- Holds a saddle clamp for a robot's cable harness, Ø44, beside the cast arm that it climbs.
- Datum: the clamp's middle on the bracket's outer face; x across the harness, y along it.
- Clamp: two feet, 2 thick, with holes for M6 at x = ±32, y = 0.
- Arm: one flat pad, about 20 wide, parallel to the clamp's feet. Its two M6 threads are at (30, −32) and (26, −62).
- Load: about 50 N of hanging harness, taken as 150 N when the arm starts and stops.
- Surroundings: dust, and a hose every night.
- 300 a year.

The clamp and the pad lie in parallel planes, so a flat plate joins them without a bend. It is laser-cut from mild steel and painted.

The outline is a rounded triangle drawn round the two clamp feet and the farther screw; the nearer screw falls inside it. The radii are 12 mm at the feet and 11 mm at the screw.

The plate is 6 mm thick. That gives the clamp's M6 screws a thread as deep as their diameter, so no nuts are needed. It is also strong enough: 150 N on the far foot, 56 mm from the pad's edge, gives 8400 N mm over the 50 mm of plate that the pad backs, or 28 MPa.

CAD program (CadQuery, mm):

```python
"""Lower bracket. z = 0 is the face that lies on the arm's pad; the outer face, on which the clamp stands, is at z = 6."""

import math
import cadquery as cq

CLEAR = 6.6                             # for M6
TAP = 6
BRACKET = 6                             # sheet that is tapped M6
SLEEVE = 44
BRACKET_SCREWS = [(30, -32), (26, -62)]


def sin(a):
    return math.sin(math.radians(a))


def cos(a):
    return math.cos(math.radians(a))


def contour(circles):
    """A wire of arcs of (u, v, radius) and their tangents, anticlockwise."""
    normals = []
    for (u, v, r), (u2, v2, r2) in zip(circles, circles[1:] + circles[:1]):
        along = math.atan2(v2 - v, u2 - u)
        normals.append(math.degrees(along - math.acos((r - r2) / math.hypot(u2 - u, v2 - v))))

    def point(k, angle):
        u, v, r = circles[k % len(circles)]
        return u + r * cos(angle), v + r * sin(angle)

    wire = cq.Workplane("XY").moveTo(*point(0, normals[-1]))
    for k, end in enumerate(normals):
        start = normals[k - 1]
        turn = (end - start) % 360
        wire = wire.threePointArc(point(k, start + turn / 2), point(k, end)).lineTo(*point(k + 1, end))
    return wire.close()


feet = [(-SLEEVE / 2 - 10, 0), (SLEEVE / 2 + 10, 0)]

result = (
    contour([(*feet[0], 12), (*BRACKET_SCREWS[1], 11), (*feet[1], 12)])
    .extrude(BRACKET)
    .faces(">Z")
    .workplane(origin=(0, 0, 0))
    .pushPoints(BRACKET_SCREWS)
    .hole(CLEAR)
    .pushPoints(feet)
    .hole(TAP)
)
```
